These sheets make up the 25 mm stator stack of a twelve-slot, eight-pole motor at 3,000 rpm. 250,000 are needed a year. Angles run from +x, where a slot lies.

- Rotor: 27 mm over its magnets, with 0.5 mm of air gap; a tooth carries 0.15 mWb at 200 Hz.
- Housing: aluminium, bore 52 mm, shrunk on warm. It must still grip with the motor 80 K warm.
- A 3 mm wide key at 285° has its foot at radius 24.3. Two end plates have lugs 2.95 mm wide, which reach in to radius 24.35 at 15°, 105°, 195° and 285°.
- Winding: 15 turns on each tooth, 0.77 mm over the enamel, over a 0.25 mm liner, laid by a 1.5 mm needle.
- Iron loss in the stack: 5 W at most.
- Press: 40 t.

At this volume a progressive die is the only sensible way, and its last station cuts bore and outline together, so the air gap stays even.

At 200 Hz the grade matters. M400-50A, 0.5 mm thick under a phosphate film, should lose about 3.4 W in the stack. The cut needs roughly 573 mm x 0.5 mm x 376 N/mm² x 1.2 = 129 kN, or 13 t.

The bore is 28 mm. The teeth are 3.8 mm wide and carry 0.15 mWb / (3.8 x 25 mm²) = 1.6 T, about as much as this steel carries well. The yoke is 2.95 mm at the middle of a slot. Slot mouths of 2 mm pass the needle with 0.25 mm on each side.

The outline is 52.08 mm. Of that 0.08 mm of shrink, 0.03 mm is left when warm. Four notches, 3.05 mm wide, take the lugs and the key. They lie behind teeth, where the flux divides and the yoke can best spare the metal.

The model, in CadQuery:

```python
"""Stator lamination."""

import math
import cadquery as cq

SLOTS, FIRST_TOOTH = 12, 15
STATOR_D = 52
STATOR_BORE = 28
SHRINK_FIT = 0.08  # the housing goes on at 150 C; 0.03 is left when the motor runs 80 K warm
SHEET_T = 0.5
TOOTH_W, SHOE_AT, YOKE_AT, MOUTH_W = 3.8, 15.2, 22.3, 2
NOTCH_AT, NOTCH_W, NOTCHES = 24.3, 3.05, 4


def polar(radius, angle):
    return radius * math.cos(math.radians(angle)), radius * math.sin(math.radians(angle))


def tooth_point(out, across, angle):
    """A point given along and across the stator tooth that stands at angle."""
    (x, y), (u, v) = polar(out, angle), polar(across, angle + 90)
    return x + u, y + v


def slot_side(inset):
    """One side of a slot, along and across its tooth, from the mouth to the middle of the slot's back."""
    half = math.pi / SLOTS
    shoe, back, side = SHOE_AT + inset, YOKE_AT - inset, TOOTH_W / 2 + inset
    return [(shoe, shoe * math.tan(half) - MOUTH_W / 2 / math.cos(half)), (shoe, side), (back, side), (back, back * math.tan(half))]


def across_slot(side):
    """A side of the slot that lies on +x, followed by its mirror image."""
    points = [tooth_point(u, v, -180 / SLOTS) for u, v in side]
    return points + [(x, -y) for x, y in reversed(points) if abs(y) > 1e-6]


def slot_outline():
    """The slot on +x with its mouth, which runs into the bore."""
    mouth = STATOR_BORE / 2 - 1
    return [(mouth, -MOUTH_W / 2), *across_slot(slot_side(0)), (mouth, MOUTH_W / 2)]


slot = cq.Workplane("XY").polyline(slot_outline()).close().extrude(SHEET_T).val()

# electrical steel M400-50A (EN 10106) under an insulating phosphate film
sheet = (
    cq.Workplane("XY")
    .circle((STATOR_D + SHRINK_FIT) / 2)
    .circle(STATOR_BORE / 2)
    .extrude(SHEET_T)
    .polarArray(0, 0, 360, SLOTS)
    .eachpoint(lambda loc: slot.moved(loc), combine="cut")
)

# the notches line up the stack, and take the insulators' lugs and the key
notch_end = STATOR_D / 2 + 1
notches = (
    cq.Workplane("XY")
    .polarArray((NOTCH_AT + notch_end) / 2, FIRST_TOOTH, 360, NOTCHES)
    .rect(notch_end - NOTCH_AT, NOTCH_W)
    .extrude(SHEET_T)
)

result = sheet.cut(notches)
```
